A drone's camera gimbal hangs in a recess under the nose; this part lines the recess, carries the gimbal and keeps rain out of the hull. Measure from the pan axis at the underside of the recess's ceiling, y aft, z up, in mm. Four rubber dampers with 4.4 necks and a 1.4 grip stand at (±10, -19.6) and (±17, 8.4). The pan motor, 21 across, passes through the ceiling and sways with the gimbal; so does the cup that it sits in, whose rim, 22.5 across, reaches 0.1 into the ceiling. Below, the gimbal sweeps a radius of 46 and needs about 4 of sway room straight aft. Its arm, 5 to one side of its middle and 5.5 to the other, must stop at 65° each way; the motor gives at most 0.03 N m. The hung 195 g pulls up to 2.1 g. Screws of 2 mm come from the top cover at (±21, -5, 7) and enter the hull upwards at (±31, 44, -31) and rearwards at (±19, 41, -12.4). A soft foam collar on the ceiling seals the gap round the pan motor, and a silicone bead seals the liner to the hull. The hull breathes through two slots at x = ±13, from y = 30 to 41, with water-repellent mesh glued behind them. 10,000 a year.

The load is small, 0.195 x 9.81 x 2.1 = 4 N over four dampers, so a thin shell will do. Its hollow shape suits injection moulding in PC-ABS, over a core that fills the recess. The rearward screws' holes lie across the core's pull and are drilled afterwards. The wall is 1.4 mm, which is also the dampers' grip.

The back wall stands about 50 mm behind the pan axis over most of its height, which leaves the sway room, and curves forward at both sides. The hole for the pan motor is 25 mm, 2 mm clear of the motor and (25 - 22.5) / 2 = 1.25 mm clear of its cup all round, and takes the sprue away.

Two 3 mm pegs under the ceiling, 15.5 mm from the axis, stop the arm. The arm's thicker side meets its peg √(15.5² - 7²) = 13.8 mm along the arm, so the motor presses on it with 0.03 / 0.0138 = 2.2 N. They stand at slightly different angles because the arm's flanks differ.

The upward screws sit at the top of channels sunk in the recess's wall, so a driver reaches them from below. The channels' feet lead into the hull, so a rubber plug must shut each one once its screw is in. Bosses on the ceiling take the cover's screws.

The part in build123d (millimetres):

```python
"""Nose liner, in the aircraft's coordinates: Y aft, Z up. The brief's datum lies at (0, -111, 92.9)."""

import math
from build123d import *

UP = (0, 0, 1)
DOWN = (0, 0, -1)
LEFT = (1, 0, 0)
AFT = (0, 1, 0)
SIDES = (1, -1)
WALL = 1.5
PILOT = 1.6
CLEAR = 2.3
BOSS = 4.2
BAR_X = 14
BELLY_SEAM_Z, BELLY_SEAM_SLOPE = 19.5, 5
NOSE_SCREWS, NOSE_BOSS_Z = [(s * 21, -116) for s in SIDES], 100
RECESS = [(20, 38.1, -60.9), (64, 37.6, -61.4), (80, 36.5, -70), (88, 32, -79), (92.9, 25, -87)]  # height, half width, and y of the recess's back wall
RECESS_CORNERS = (21.4, 21.1, 18.8, 15.6, 12.2)  # how far the recess's side corners lie ahead of its back wall
RECESS_FRONT, CEILING, LINER_T = -125, 92.9, 1.4
LINER_SCREWS = [(s * 31, -67) for s in SIDES]
LINER_EAR_Z = 62
RECESS_SCREWS = [(s * 19, -70, 80.5) for s in SIDES]
GIMBAL, PAN_Y = (0, -122, 46), 11
PAN_RANGE = (-65, 65)
PAN_HALF = 5
PAN_HOLE = 25
DAMPERS = [(s * x, y) for x, y in ((10, -19.6), (17, 8.4)) for s in SIDES]
DAMPER_NECK, COVER_T, PAN_STOP_R, PAN_STOP_D = 4.4, 0.5, 15.5, 3


def tan(degrees):
    return math.tan(math.radians(degrees))


def cos(degrees):
    return math.cos(math.radians(degrees))


def sin(degrees):
    return math.sin(math.radians(degrees))


def outline(corners, flowing=False):
    """A closed wire through corners (u, v, radius), listed anticlockwise; flowing corners are parabolas."""
    points = [Vector(u, v) for u, v, _ in corners]
    arcs = []
    for k, point in enumerate(points):
        back, on = points[k - 1] - point, points[(k + 1) % len(points)] - point
        half = back.get_angle(on) / 2
        run = min(corners[k][2] / tan(half), 0.48 * back.length, 0.48 * on.length)
        crest = (back.normalized() + on.normalized()).normalized() * (run * (1 - sin(half)) / cos(half)) if run else Vector()
        arcs.append((point + back.normalized() * run, point + crest, point + on.normalized() * run))
    edges = []
    for k, arc in enumerate(arcs):
        if corners[k][2]:
            edges.append(Edge.make_bezier(arc[0], points[k], arc[2]) if flowing else Edge.make_three_point_arc(*arc))
        edges.append(Edge.make_line(arc[2], arcs[(k + 1) % len(arcs)][0]))
    return Wire(edges)


def inset(corners, by):
    """The same corners with every side moved inward."""
    points, moved = [Vector(u, v) for u, v, _ in corners], []
    for k, point in enumerate(points):
        a, b = (point - points[k - 1]).normalized(), (points[(k + 1) % len(points)] - point).normalized()
        place = point + Vector(-a.Y - b.Y, a.X + b.X) * (by / (1 + a.dot(b)))
        radius = corners[k][2] and max(corners[k][2] - math.copysign(1, a.cross(b).Z) * by, 0.3)
        moved.append((place.X, place.Y, radius))
    return moved


def rect(width, height, radius=0, at=(0, 0)):
    return [(at[0] + u * width / 2, at[1] + v * height / 2, radius) for u, v in ((-1, -1), (1, -1), (1, 1), (-1, 1))]


def span(u0, u1, v0, v1, radius=0):
    return rect(abs(u1 - u0), abs(v1 - v0), radius, ((u0 + u1) / 2, (v0 + v1) / 2))


def flipped(corners):
    return [(-u, v, r) for u, v, r in reversed(corners)]


def both(half):
    return half + flipped(half)


def stack(plane, *levels):
    """A straight-sided loft through levels (height above the plane, corners)."""
    return Solid.make_loft([plane.offset(height) * outline(corners) for height, corners in levels], ruled=True)


def pad(plane, corners, start, end, draft=0):
    """The corners extruded from start to end, narrowing by the draft."""
    if draft:
        return stack(plane, (start, corners), (end, inset(corners, abs(end - start) * tan(draft))))
    return Solid.extrude(Face(plane.offset(start) * outline(corners)), plane.z_dir * (end - start))


def turned(steps, at=(0, 0, 0), way=UP, bore=0):
    """A solid of revolution through steps (diameter, height); with bore=None the steps close on themselves."""
    ends = [] if bore is None else [(bore, steps[-1][1]), (bore, steps[0][1])]
    section = Face(Wire.make_polygon([(d / 2, 0, z) for d, z in [*steps, *ends]]))
    return Plane(at, z_dir=way).location * Solid.revolve(section, 360, Axis.Z)


def peg(at, way, d, length, draft=0):
    return turned([(d, 0), (d - 2 * length * tan(draft), length)], at, way)


def pilot(at, way, depth, d=PILOT):
    """A cored hole with a lead-in, for a thread-forming screw."""
    return turned([(d + 0.5, -0.05), (d, 0.3), (d - 0.1, depth)], at, way)


def drilled_hole(at, way, d, depth, countersink=0):
    mouth = [(countersink, 0), (d, (countersink - d) / 2)] if countersink else [(d, 0)]
    return turned([(0, 0), *mouth, (d, depth), (0, depth + 0.3 * d)], at, way, None)


def pair(solid):
    return [solid, solid.mirror(Plane.YZ)]


def belly_seam(lift=0):
    return Plane((0, 0, BELLY_SEAM_Z + lift), x_dir=LEFT, z_dir=(0, sin(BELLY_SEAM_SLOPE), cos(BELLY_SEAM_SLOPE)))


def recess(grow=0):
    """The room in which the gimbal swings."""
    levels = []
    for (z, half, back), corner in zip(RECESS, RECESS_CORNERS):
        plan = both([(half * 0.2 + 15, RECESS_FRONT - (CEILING - z) * 0.03, 3), (half, -112, 8), (half, back - corner, 3), (half * 0.505, back, half * 0.7)])
        levels.append((z + grow * min(max((z - 64) / 29, 0), 1) ** 2, inset(plan, -grow * (0.7 if z == CEILING else 1))))
    return stack(Plane.XY, *levels)


def recess_screw_bosses(more=0):
    return [pad(Plane.XY, inset(span(x - 3.5, x + 3.5, y - 11, y + WALL, 1), -more), z - 9, z + 3.6 + more, 0.6) for x, y, z in RECESS_SCREWS]


def liner_trim(grow=0):
    """The liner ends where it meets the hull: the pillars and cheeks beside the recess and the chin ahead of it."""
    side = [(-81.5, 0, 0), (-30, 0, 0), (-30, 125, 0), (-160, 125, 0), (-160, 93.5, 0), (-114, 85, 0), (-82.7, 72.5, 6)]
    chin = pad(Plane.XZ, both([(27, 80, 0), (25, 87, 0), (BAR_X + 1, CEILING + grow, 0)]), 117, 170)
    return pad(Plane.YZ, inset(side, grow), -70, 70) - chin


RECESS_HOLES = [((x, y - 0.1, z), AFT, CLEAR, WALL + 0.5) for x, y, z in RECESS_SCREWS]
drilled = True

pan = Vector(0, GIMBAL[1] + PAN_Y, CEILING - 1)
with BuildPart() as part:
    add([recess(LINER_T), *recess_screw_bosses()])
    add(pad(Plane.XY, span(-DAMPERS[0][0] - 4.6, DAMPERS[0][0] + 4.6, pan.Y + DAMPERS[0][1] - 4.6, -116, 4), CEILING, CEILING + LINER_T))  # a lip for the front dampers, under the hull's chin
    add([peg((x, y, NOSE_BOSS_Z), DOWN, BOSS, NOSE_BOSS_Z - CEILING - 1, -1) for x, y in NOSE_SCREWS])
    add([pad(Plane.XY, span(x - 3.8, x + 3.8, y - 17, y + 3.8, 3.5), LINER_EAR_Z, 21, -0.6) for x, y in LINER_SCREWS])
    add([recess(), *[pad(Plane.XY, span(x - 2.4, x + 2.4, y - 17, y + 2.4, 2.1), LINER_EAR_Z - WALL, 20.5, -0.6) for x, y in LINER_SCREWS]], mode=Mode.SUBTRACT)
    add([pad(Plane.XY, span(x - 2.3, x + 2.3, y - 12, y + 0.1, 0.4), z - 10, z + 2.2, 0.6) for x, y, z in RECESS_SCREWS], mode=Mode.SUBTRACT)
    add(liner_trim(), mode=Mode.INTERSECT)
    for side, flank in ((1, PAN_HALF + COVER_T), (-1, PAN_HALF)):  # the pan arm's stops
        angle = PAN_RANGE[1] + math.degrees(math.asin((flank + PAN_STOP_D / 2) / PAN_STOP_R))
        add(peg((side * PAN_STOP_R * sin(angle), pan.Y + PAN_STOP_R * cos(angle), CEILING), DOWN, PAN_STOP_D, 5.5, 0.6))
    split(bisect_by=belly_seam())
    holes = [peg(pan, UP, PAN_HOLE, 3), *[drilled_hole(*hole) for hole in RECESS_HOLES]] * drilled + [peg(pan + at, UP, DAMPER_NECK, 3) for at in DAMPERS]
    holes += [pilot((x, y, NOSE_BOSS_Z), DOWN, 5.8) for x, y in NOSE_SCREWS] + [peg((x, y, LINER_EAR_Z - 2), UP, CLEAR, 3) for x, y in LINER_SCREWS]
    holes += pair(pad(Plane.XY, span(12.3, 14.2, -81, -70), 70, 95, 0.6))  # the hull breathes through these
    add(holes, mode=Mode.SUBTRACT)

result = part.part
```
